In a humanoid's shoulder, the pitch drive turns a fork in which the arm's roll drive hangs. This part is the bridge of that fork. Datum: the pitch axis, on the face of the spacer that carries the part; x points outward, y backward, z up.

- Spacer: 14 mm spigot, 2 mm high; six M4 screws on a 24 mm circle, the first on y; two 3 mm dowels on a 32 mm circle, 30° from y, the rear one above the pitch axis. This is the left shoulder; on the right the same part is turned over.
- The fork's cheeks stand against it at y = -49 and y = 34.
- Roll axis: along y, at x = 56. Its drive sweeps a radius of 38 mm.
- A cable drum is held on the inboard face by M3 screws at y = ±26, z = 0.
- Shoulder cap: fixed above and below at x = 5, y = ±16; its inside is at z = ±50, and 10 mm bosses reach in from there to z = ±25 for its M3 screws.
- Torque: 54 N m about either axis, the roll's through the front cheek.
- 20 a year.

Twenty simple bridges a year suit plate: a laser cuts the outline, then a mill makes the face's holes and squares the two ends that seat the cheeks. 7075-T6 gives strong threads in the edges.

The length, 83 mm, is the distance between the cheeks. I make the plate 10 mm thick. An M4 thread in its edge then has 3 mm of metal on each side, and 8 mm remain free to the sweep of the roll drive.

The roll torque must not rest on friction alone. Each end takes two M4 screws and two 4 mm dowels, 36 mm apart. At 54 N m each front dowel carries 54 / 0.036 = 1.5 kN, or 119 MPa in shear, which a hardened pin bears easily. A height of 50 mm leaves 5 mm of metal beyond the dowels.

The six screws to the spacer are countersunk in the outer face. M3 threads in the upper and lower edges hold the cap.

The part in build123d (millimetres):

```python
"""Yoke base. The origin is where the pitch and roll axes cross, 56 mm outward of the brief's datum."""

import math
from dataclasses import dataclass, replace
from functools import cache
from build123d import *

SHOULDER_X = 178
PLATE, WEB = 6, 8  # thickness of the front cheek, and of the rear one
FLANGE_OUT = 7
BOSS_LONG = 10
LEAD_RADIUS = 15.5
GUARD_GAP = 1
FRONT_DOWELS = 30
PAD = 0.5  # thermal pad under each drive board


@dataclass(frozen=True)
class Drive:
    """A strain wave drive along z. Its housing's face is z = 0, the output lies above it and the motor below."""
    size: int
    ratio: int
    rated: float  # N m and degrees a second at the output: the lesser of the gear's and of 70% of the motor's; the board limits the peak
    peak: float
    speed: float
    spline: tuple  # circular spline: outside, width, bolt circle, screw, holes
    cup: tuple  # flexspline: pitch circle, depth above the spline, boss, bore, bolt circle, screws, screw
    wave: tuple  # wave generator: hub, its reach below the spline, bore
    roller: tuple  # crossed roller bearing: bore, outside, width, rollers' circle
    motor: tuple  # outside, stack, length over the windings, stator's bore, rotor's bore, bare rim
    case: tuple  # outside, bolt circle, screw
    flange: tuple  # outside, spigot, bolt circle, screw
    lengths: tuple  # of the flexspline's and the spline's screws
    dowels: tuple  # in the flange: pin and circle; in the housing: pin
    boss_step: float = 1
    stack: str = ""  # names a longer motor

    motor_name = property(lambda self: f"{self.size}{self.stack}")
    cup_z = property(lambda self: -self.roller[2] - 2.5)
    seat_z = property(lambda self: self.cup_z - self.cup[1])
    spline_z = property(lambda self: self.seat_z - self.spline[1])
    back_z = property(lambda self: self.spline_z - 1)
    hub_z = property(lambda self: self.spline_z - self.wave[1])
    winding_z = property(lambda self: self.hub_z - 7.5)
    stack_z = property(lambda self: self.winding_z - (self.motor[2] + self.motor[1]) / 2)
    wall_z = property(lambda self: self.winding_z - self.motor[2] - 3.5)
    end_z = property(lambda self: self.wall_z - 3)
    idler_z = property(lambda self: self.end_z - self.boss_step)
    boss_z = property(lambda self: self.idler_z + 1 - BOSS_LONG)
    board_z = property(lambda self: self.boss_z - PAD)
    guard_z = property(lambda self: self.stack_z - 3.5 - GUARD_GAP)
    guarded = property(lambda self: self.motor[3] / 2 > LEAD_RADIUS)  # the rotor turns over the leads' holes
    slim = property(lambda self: self.motor[0] + 6)
    window = property(lambda self: round(self.roller[3]) + 4)


SHOULDER = Drive(17, 120, 21, 54, 240, (60, 6.5, 54, 3, 12), (43.2, 21.4, 27.2, 11, 19, 6, 5), (19, 4.6, 8), (30, 55, 10, 42.1), (50, 8, 16, 35, 26, 1.6), (72, 66, 3), (39, 14, 24, 4), (16, 20), (3, 32, 3))
PIN_TIGHT = 0.02
FORK_BASE = 10
CHEST_INSIDE = 106
SHOULDER_SPACER = 9
DRUM_WALL = 2
SHOULDER_FACE = -42
YOKE_HIGH = 25
X, Y, Z = Vector(1, 0, 0), Vector(0, 1, 0), Vector(0, 0, 1)


def facing(way, at=(0, 0, 0), x=None):
    """A place whose z points along way."""
    way = Vector(way).normalized()
    return Location(Plane(at, x or (Y if abs(way.X) > 0.9 else X - way * way.X), way))


def polar(radius, angle):
    return radius * math.cos(math.radians(angle)), radius * math.sin(math.radians(angle))


def block(x0, x1, y0, y1, z0, z1, mode=Mode.ADD):
    add(Solid.make_box(abs(x1 - x0), abs(y1 - y0), abs(z1 - z0), Plane((min(x0, x1), min(y0, y1), min(z0, z1)))), mode=mode)


def turned(corners, mode=Mode.ADD):
    """Revolves corners (diameter, z) about z; a third number chamfers that corner."""
    points = []
    for before, c, after in zip(corners[-1:] + corners[:-1], corners, corners[1:] + corners[:1]):
        here = Vector(c[0] / 2, 0, c[1])
        points += [here + (Vector(n[0] / 2, 0, n[1]) - here).normalized() * c[2] for n in (before, after)] if len(c) > 2 else [here]
    revolve(Face(Wire.make_polygon(points)), Axis.Z, mode=mode)


CAP, SUNK, DOME, TAPPING, DOWEL = "ISO4762", "ISO10642", "ISO7380", "TAPPING", "ISO 8734"
PITCH = {1.6: 0.35, 2: 0.4, 2.5: 0.45, 3: 0.5, 4: 0.7, 5: 0.8, 6: 1, 8: 1.25}
CLEARANCE = {1.6: 1.8, 2: 2.4, 2.5: 2.9, 2.9: 3.4, 3: 3.4, 4: 4.5, 5: 5.5, 6: 6.6}
HEAD = {1.6: 3, 2: 3.8, 2.5: 4.5, 2.9: 5.5, 3: 5.5, 4: 7, 5: 8.5, 6: 10}


@dataclass(frozen=True)
class Bolts:
    """Like screws that clamp the thickness grip. A seat lies under a head, with z pointing out of the work."""
    kind: str
    d: float
    length: float
    grip: float
    seats: tuple

    def at(self, place):
        return replace(self, seats=tuple(place * seat for seat in self.seats))

    def __add__(self, other):
        return replace(self, seats=self.seats + other.seats)


def bolts(kind, d, length, grip, way, points):
    return Bolts(kind, d, length, grip, tuple(facing(way, p) for p in points))


def both(screws):
    """The screws that a function gives for the two sides."""
    return screws(1) + screws(-1)


def bolt_circle(kind, d, length, grip, way, z, circle, count, start=0):
    return bolts(kind, d, length, grip, way, [(*polar(circle / 2, start + 360 * k / count), z) for k in range(count)])


@cache
def cutter(*corners):
    with BuildPart() as tool:
        turned([(0, corners[0][1]), *corners] + ([(0, corners[-1][1])] if corners[-1][0] else []))
    return tool.solid()


def bore_at(screws, tool):
    add([tool.moved(seat) for seat in screws.seats], mode=Mode.SUBTRACT)


def clear(screws, sunk=0, depth=None):
    """Clearance holes, countersunk for sunk heads, or counterbored by sunk."""
    hole, head, depth = CLEARANCE[screws.d], 2.24 * screws.d, depth or screws.grip
    well = int((1.9 * screws.d if screws.kind == DOME else HEAD[screws.d]) + 1.25) if screws.kind != SUNK else head
    top = [(head, 0), (hole, (hole - head) / 2)] if screws.kind == SUNK else [(well, 0), (hole, 0)] if sunk else [(hole, 0)]
    bore_at(screws, cutter(*([(well, sunk)] if sunk else []), *top, (hole, -depth)))


def tap(screws, through=0):
    """Tapped holes under the grip: right through that thickness, or blind with the tap drill's point."""
    d, top = screws.d, -screws.grip
    if screws.kind == TAPPING:
        bore_at(screws, cutter((0.8 * d, top), (0.8 * d, -screws.length - 0.5)))
    elif through:
        bore_at(screws, cutter((d, top), (d, top - through)))
    else:
        core, full, drilled = d - PITCH[d], -screws.length - 1.5 * PITCH[d], -screws.length - 3.2 * PITCH[d]
        bore_at(screws, cutter((d, top), (d, full), (core, full), (core, drilled), (0, drilled - 0.3 * core)))


def dowels(d, way, points, between=0):
    """Pins that stand out of a face toward way; between: a spacer that they pass."""
    return bolts(DOWEL, d, 2 * (d + 1 + math.ceil(between / 2)), d + 1, way, points)


def dowel_pair(d, way, z, circle, angle, between=0):
    return dowels(d, way, [(*polar(side * circle / 2, angle), z) for side in (1, -1)], between)


def sink_dowels(pins, play=-PIN_TIGHT):
    """Blind reamed holes."""
    d, deep = pins.d + play, pins.grip + 0.7
    bore_at(pins, cutter((d, 0), (d, -deep), (0, -deep - 0.3 * d)))


def pass_dowels(pins, thick=PLATE):
    """Reamed holes through the piece that is laid on."""
    bore_at(pins, cutter((pins.d + PIN_TIGHT, thick), (pins.d + PIN_TIGHT, 0)))


def output_screws(d, grip=PLATE):
    return bolt_circle(SUNK, d.flange[3], next(n for n in (12, 14, 16, 20, 25) if n >= grip + 1.5 * d.flange[3]), grip, Z, FLANGE_OUT + grip, d.flange[2], 6)


def output_dowels(d, spacer=0):
    return dowel_pair(d.dowels[0], Z, FLANGE_OUT, d.dowels[1], FRONT_DOWELS, spacer)


def seat_flange(d, place, grip=PLATE):
    """The pilot and holes of a plate on a drive's flange."""
    add(Solid.make_cylinder(d.flange[1] / 2, grip).moved(place * Pos(0, 0, FLANGE_OUT)), mode=Mode.SUBTRACT)
    clear(output_screws(d, grip).at(place))
    pass_dowels(output_dowels(d).at(place), grip)


PITCH_SEAT = facing(X, (CHEST_INSIDE - SHOULDER_X, 0, 0))
YOKE_X = CHEST_INSIDE + FLANGE_OUT + SHOULDER_SPACER - SHOULDER_X
YOKE_FRONT, YOKE_REAR, YOKE_MIDDLE = SHOULDER_FACE - FLANGE_OUT, SHOULDER_FACE - SHOULDER.idler_z, YOKE_X + FORK_BASE / 2
CHEEK_SCREWS = {-1: bolts(SUNK, 4, 16, PLATE, -Y, [(YOKE_MIDDLE, YOKE_FRONT - PLATE, z) for z in (-8, 8)]), 1: bolts(CAP, 4, 16, WEB, Y, [(YOKE_MIDDLE, YOKE_REAR + WEB, z) for z in (-8, 8)])}
CHEEK_DOWELS = {side: dowels(4, Y * side, [(YOKE_MIDDLE, y, z) for z in (-18, 18)]) for side, y in ((-1, YOKE_FRONT), (1, YOKE_REAR))}
DRUM_SCREWS = bolts(SUNK, 3, 8, DRUM_WALL, -X, [(YOKE_X - DRUM_WALL, y, 0) for y in (-26, 26)])


def cap_screws(side):
    return both(lambda up: bolts(DOME, 3, 8, 3, Z * up, [(YOKE_MIDDLE, side * 16, up * (YOKE_HIGH + 3))]))


with BuildPart() as base:
    block(YOKE_X, YOKE_X + FORK_BASE, YOKE_FRONT, YOKE_REAR, -YOKE_HIGH, YOKE_HIGH)
    seat_flange(SHOULDER, PITCH_SEAT * Pos(0, 0, SHOULDER_SPACER), FORK_BASE)
    for screws in CHEEK_SCREWS.values():
        tap(screws)
    tap(both(cap_screws))
    tap(DRUM_SCREWS, FORK_BASE)
    sink_dowels(both(CHEEK_DOWELS.get))

result = base.part
```
